Nine of these push a floating spindle back to centre, so we need 4,500 a year. Each stands on the flat, hardened steel flange of a slide ring; take that flange at rest as the datum. The bronze cylinder above is Ø6.5 +0.009/0 and runs from 6 to 17 mm. Beyond it is a Ø7 chamber that ends at 22 mm.

The flange rises up to 5 mm, and the piston must end that travel by landing on the chamber's end. Air at 0.05 to 0.2 MPa acts from above. Friction matters most: at the lowest pressure each piston has only 1.7 N to give. A few litres of air a minute may leak past the set. The flange can shift sideways by a few hundredths and must not cock the piston. Oil goes in only at assembly.

With 1.7 N of push available, a seal's drag would take too large a share, so the fit does the sealing. The outside is 6.48 +0.009/0, which gives 0.011 to 0.029 mm of play in the cylinder. Two grooves, 0.9 mm wide and Ø5.9 at the bottom, hold oil and even out the pressure round the piston. They sit 7.5 and 10.5 mm from the tip and stay inside the cylinder over the whole stroke.

The length follows from the stop: 22 - 5 = 17 mm.

The foot is a dome of 12 mm radius. It touches the flange near the piston's axis and lets the flange slide, so little side load reaches the bore. At 0.2 MPa the force is 33.2 × 0.2 = 6.6 N and the contact pressure about 480 MPa, which calls for a hard surface.

Stainless 420 is turned with dome, outside and grooves in one chucking, then hardened, and ground on outside and dome. It won't rust in damp air.

The part in build123d (millimetres):

```python
"""Piston. z = 0 is the crown of the dome, which stands on the slide ring's flange."""

from build123d import *

LEAD_IN = 0.5
CYLINDER_D, PISTON_PLAY, PISTON_L, DOME_R = 6.5, 0.02, 17, 12  # sealed by the fit
OIL_GROOVES, OIL_GROOVE_W, OIL_GROOVE_D = (7.5, 10.5), 0.9, 5.9  # from the tip; they hold oil and even out the pressure


def half_section(*corners, blend=chamfer):
    """Half the section of a round piece. A corner is (diameter, z), with a third size if it is chamfered or rounded."""
    with BuildSketch() as sketch:
        Polygon(*[(d / 2, z) for d, z, *_ in corners], align=None)
        for d, z, *size in corners:
            if size:
                blend(sketch.vertices().sort_by_distance((d / 2, z, 0))[0], size[0])
    return Plane.XZ * sketch.sketch


outside = CYLINDER_D - PISTON_PLAY
with BuildPart() as piston:
    revolve(half_section((0, 0), (outside, 0), (outside, PISTON_L, LEAD_IN), (0, PISTON_L)), Axis.Z)
    with Locations((0, 0, DOME_R)):
        Sphere(DOME_R, mode=Mode.INTERSECT)
    with BuildSketch(Plane.XZ), Locations(*[(CYLINDER_D / 2, z) for z in OIL_GROOVES]):
        Rectangle(CYLINDER_D - OIL_GROOVE_D, OIL_GROOVE_W)
    revolve(axis=Axis.Z, mode=Mode.SUBTRACT)

result = piston.part
```
